A motor gear inside a toy robot's case turns a track wheel outside it through this axle.

Distances from the floor of the gear's socket:
- Socket: 5.9 mm deep, cross-shaped, 4.8 mm over the arms, 1.83 mm wide. From 0.9 to 1.4 mm every arm has a catch that narrows it to 4.15 mm, with a ramp on the outer side.
- 6.3 to 14.1 mm: a frame rail with a 4.9 mm hole, in which the axle turns.
- 14.3 to 22.1 mm: a spacer. 22.3 to 30.1 mm: the wheel's hub. Both have cross holes and go on before the axle is fitted.

The axle carries 0.064 N m at stall. A child pushes it home with at most 50 N and can pull it out without tools. It alone keeps the wheel from coming off.

Since the axle is pushed in from outside with the wheel already on it, its outer end gets a head, 6.0 mm wide and 0.7 mm thick, just past the hub. The inner end has to latch in the socket.

A gap 2 mm wide and 4.6 mm deep splits that end into two prongs. Each has a notch that drops over a catch; to get there it bends inward by 0.3 mm. All four arms have catches, so two prongs latch whichever way the axle is turned. The notch's inner edge is the steeper one, so it holds harder than it enters: about 45 N in and 60 N out, by estimate.

The rest is a 4.75 mm cross with 1.85 mm arms. Stall torque twists it with 64 x 1.85 / 20 = 6 MPa. Acetal suits the prongs, and the mould's halves form the gap.

The part in OpenSCAD (millimetres):

```openscad
// Drive axle. Drive axle: its head keeps the sprocket on. The notches in its two prongs snap over the output gear's catches, in with 45 N and out with 60 N

$fn = 96;

U = 8;
COLLAR_D = 6.0;
AXLE_D = 4.75;
AXLE_ARM = 1.85;
STOP_H = 0.7;
PRONG_L = 4.6;
PRONG_GAP = 2;
CATCH_D = 4.15;
CATCH_L = 0.5;
CATCH_RAMP = 0.7;
TRACK_X = 64;
OUTPUT_T = 3.6;
OUTPUT_X = 36.9;
SOCKET_X = 37.8;

// A solid of revolution about Z from (radius, z) corners.
module turned(points) {
    rotate_extrude() polygon(points);
}

module cross_outline(d, arm) {
    intersection() {
        union() {
            square([d + 1, arm], center = true);
            square([arm, d + 1], center = true);
        }
        circle(d = d);
    }
}

module cross_shaft(length) {
    r = AXLE_D / 2 + 0.1;
    intersection() {
        linear_extrude(length) cross_outline(AXLE_D, AXLE_ARM);
        turned([[0, 0], [r - 0.6, 0], [r, 0.6], [r, length - 0.6], [r - 0.6, length], [0, length]]);
    }
}

DRIVE_AXLE_L = TRACK_X + U / 2 + STOP_H - SOCKET_X;

floor_r = CATCH_D / 2 - 0.05;
outer = AXLE_D / 2 + 0.1;
start = OUTPUT_X + OUTPUT_T / 2 - SOCKET_X;

difference() {
    cross_shaft(DRIVE_AXLE_L);
    turned([
        [outer, start + floor_r - outer + 0.1],
        [floor_r, start + 0.1],
        [floor_r, start + CATCH_L],
        [outer, start + CATCH_L + CATCH_RAMP + 0.3]
    ]);
    rotate([90, 0, 90])
        linear_extrude(U, center = true)
            offset(r = 0.5)
                square([PRONG_GAP - 1, 2 * PRONG_L - 1], center = true);
}
translate([0, 0, DRIVE_AXLE_L - STOP_H])
    cylinder(d = COLLAR_D, h = STOP_H);
```
